In a flapping-wing head, each wing is pushed and pulled by a link between a crank pin and the wing's lever. The bought ball sockets at the link's ends are chosen; the piece between them is yours.

- Distance between ball centres: 53 mm, to be set within 0.1 mm at assembly and then kept.
- Sockets: plastic, each reaching 14.5 mm from its ball's centre, with a self-locking M2 thread 8 mm deep in its end.
- Force: 9 N, pushing and pulling, up to 30 times a second.
- The link swings in free air close to the wings, so it should be slim and light.
- Four a year, two for each head.

With 53 mm between the balls and 14.5 mm in each socket, 24 mm stays open. A rod of 36 mm puts 6 mm into each end. The sockets are 8 mm deep, so there is room to screw either way while setting the length.

Drawn stainless wire of 2 mm is already the thread's diameter. It only has to be faced, chamfered and threaded M2 for 7 mm at each end, and it does not rust in the open.

Pushing is the harder case. Taken at the thread's 1.5 mm core over the full 53 mm, the rod buckles at π² × 193,000 × 0.25 / 53² = about 170 N, against 9 N. The stress in the core is 5 MPa. A thinner wire would carry the load too, but it would not fill the sockets' thread.

CAD program (CadQuery, mm):

```python
"""Rod."""

import cadquery as cq

LEAD_IN = 0.3  # chamfer on small fits
ROD_D = 2
ROD_L = 36

result = (
    cq.Workplane("XY")
    .circle(ROD_D / 2)
    .extrude(ROD_L)
    .faces("<Z or >Z")
    .edges()
    .chamfer(LEAD_IN)
)
```
